Four sensor leads leave a pneumatic slide as one harness. A tug on the harness must end at a fixed anchor and not at the sensors. Design that anchor.

Datum: the centre of an M5 bracket screw, on the bracket's upright outer face; x outward, y sideways, z up.

- The M5 screw, with an 8.5 mm head, may also hold the anchor.
- The leads pass near x = 25, y = −10, z = −6, heading outward and down at 55° to the horizontal.
- Two leads are 3.5 mm in diameter and two are 2 mm. One tie, 2.5 mm wide, binds them all and must not slide along the anchor.
- A vertical way 10 mm across, centred at x = 14.5, y = 3, stays free for a bolt and its key.
- Load: a hand's pull on the harness. Nothing moves in service.
- No edge may cut a lead.
- 250 a year.

One strip of 2 mm 5052 aluminium does the job: laser cut, bent once on a 2 mm inside radius, and tumbled so that its edges are safe for the leads.

The foot is 10 mm wide, with a 5.5 mm hole for the bracket screw. The bend turns the arm outward at y = −11 to −9, which leaves 7 mm between the metal and the bolt's free way.

The arm starts level, 10 mm wide, and narrows to 7 mm. At x = 20 it turns down by 55°, so it lies along the leads and does not kink them. The thick leads rest on one side and the thin ones on the other.

Nine millimetres past that knee, two notches 3 mm long narrow the arm to a 4.8 mm neck. The 2.5 mm tie drops in, and the shoulders at both ends keep it from sliding when the harness is pulled.

The part in build123d (millimetres):

```python
"""Cable clip. x = 0 on the face that lies on the bracket; y = z = 0 at its screw."""

from math import radians, tan
from types import SimpleNamespace as Sizes
from build123d import *

CORNER = 0.8  # radius on the foot's two free corners
CLEARANCE = {3: 3.4, 4: 4.5, 5: 5.5, 6: 6.6}
BRACKET_SCREW = 5
CLIP = Sizes(t=2, r=2, foot=10, foot_to_bend=7, root=8, w=7, knee=20, slope=55, to_neck=9, neck=4.8, notch=3, tip=4)


def pair(pitch, middle=0):
    return [middle - pitch / 2, middle + pitch / 2]


class Outline(BaseSketchObject):
    """A face through corners (x, y, radius)."""

    def __init__(self, corners, mode=Mode.ADD):
        face = Face(Wire.make_polygon([c[:2] for c in corners]))
        for x, y, r in corners:
            if r:
                face = face.fillet_2d(r, [face.vertices().sort_by_distance((x, y, 0))[0]])
        super().__init__(face if face.normal_at().Z > 0 else -face, mode=mode)


CLIP_BEND = CLIP.r + CLIP.t
CLIP_FACE = -CLIP.foot_to_bend - CLIP_BEND  # the side of the arm that the thick leads lie on
CLIP_KNEE = Pos(CLIP.knee, (CLIP.foot - CLIP.w) / 2) * Rot(0, 0, -CLIP.slope)


def clip_arm():
    """Outline of the arm, as (out from the bracket, up): level to its knee, then down along the leads, with two notches for the tie."""
    top, half, mitre = CLIP.foot / 2, CLIP.w / 2, CLIP.w / 2 * tan(radians(CLIP.slope / 2))
    near, far = pair(CLIP.notch, CLIP.to_neck)
    side = [(near, half, 0.3), (near, CLIP.neck / 2, 0.3), (far, CLIP.neck / 2, 0.3), (far, half, 0.3), (CLIP.to_neck + CLIP.tip, half, 1)]
    slope = [(mitre, -half, 2), *[(u, -v, r) for u, v, r in side], *reversed(side), (-mitre, half, CLIP.w)]
    root = [(CLIP_BEND, top, 0), (CLIP_BEND, -top, 0), (CLIP.root, -top, 2), (CLIP.root + CLIP.foot - CLIP.w, top - CLIP.w, 2)]
    return root + [(*tuple((CLIP_KNEE * Pos(u, v)).position)[:2], r) for u, v, r in slope]


half = CLIP.foot / 2
with BuildPart() as clip:
    with BuildSketch(Plane.YZ):
        Outline([(half, -half, CORNER), (half, half, CORNER), (-CLIP.foot_to_bend, half, 0), (-CLIP.foot_to_bend, -half, 0)])
        Circle(CLEARANCE[BRACKET_SCREW] / 2, mode=Mode.SUBTRACT)
    extrude(amount=CLIP.t)
    revolve(clip.faces().sort_by(Axis.Y)[0], Axis((CLIP_BEND, -CLIP.foot_to_bend, 0), (0, 0, 1)), 90)
    with BuildSketch(Plane.XZ.offset(-CLIP_FACE)):
        Outline(clip_arm())
    extrude(amount=-CLIP.t)

result = clip.part
```
